Cables turn and tug inside a robot's wrist joint. Something has to hold two bundles just before they reach the circuit board, so that no pull gets to the plugs.

- Four M3 studs on a 68 mm circle, at 45° and every 90° on, carry the part. An encoder board lies flat under it and needs backing.
- One bundle comes up on the joint axis. The other comes up beside the motor, on the x axis, as close to the housing's wall as it can.
- The part goes in through the housing's 86 mm opening.
- Each bundle is four cores of 2.5 mm, held in a split rubber grip made for a 10 mm hole in 2 mm sheet; its flange is 14 mm across.
- Plugs are already fitted at both ends of the cores.
- Leads must pass the part at other places round the rim.
- Three per robot: 3,000 a year.

The rubber grips ask for 2 mm sheet, and the rest is outline, so this is a flat laser-cut piece. 5052 is light and does not rust; tumbling takes the sharp edges off near the cables.

A 39 mm disc in the middle backs the encoder board. Four arms, 10 mm wide, run out to the studs, and the open space between them lets other leads pass. A fifth arm, 20 mm wide, points along x and carries the outer grip.

That grip's hole is 35.5 mm from the axis. Its 14 mm flange then ends at 42.5 mm, level with the plate's edge, which passes the opening with 0.5 mm to spare.

The plugs cannot go through 10 mm holes. A 3 mm slit therefore runs from the rim through the outer hole to the centre one, and the 2.5 mm cores slip in one by one. The grips then close round them.

CAD program (CadQuery, mm):

```python
"""Small grip plate."""

import cadquery as cq

M3_CLEAR = 3.4
LOOM_CORE, LOOM_HOLE = 2.5, 10
POSTS = 4
GRIP_PLATE = 2
LIP = 10
GRIP_RIM = 2

barrel = 106
rear_bearing = (25, 37)  # 6805
carrier_d = 76
stator_d = 60

plate_d = barrel - 2 * LIP - 1
inlet = (plate_d - LOOM_HOLE) / 2 - GRIP_RIM  # radius of the grip for the loom from the neck
rear_circle = (carrier_d + stator_d) / 2

plate = cq.Workplane("XY").circle(rear_bearing[0] / 2 + 7).extrude(GRIP_PLATE)
for angle in (45, 135):
    plate = plate.union(cq.Workplane("XY").slot2D(rear_circle + 10, 10, angle).extrude(GRIP_PLATE))
plate = plate.union(
    cq.Workplane("XY").box(plate_d, LOOM_HOLE + 10, GRIP_PLATE, centered=(False, True, False))
)
plate = plate.intersect(cq.Workplane("XY").circle(plate_d / 2).extrude(GRIP_PLATE))

# holes for the two looms, and the slit that they are pushed in through
plate = plate.cut(
    cq.Workplane("XY").pushPoints([(0, 0), (inlet, 0)]).circle(LOOM_HOLE / 2).extrude(GRIP_PLATE)
)
plate = plate.cut(
    cq.Workplane("XY").box(plate_d, LOOM_CORE + 0.5, GRIP_PLATE, centered=(False, True, False))
)

# screw holes
plate = plate.cut(
    cq.Workplane("XY")
    .polarArray(rear_circle / 2, 45, 360, POSTS)
    .circle(M3_CLEAR / 2)
    .extrude(GRIP_PLATE)
)

result = plate
```
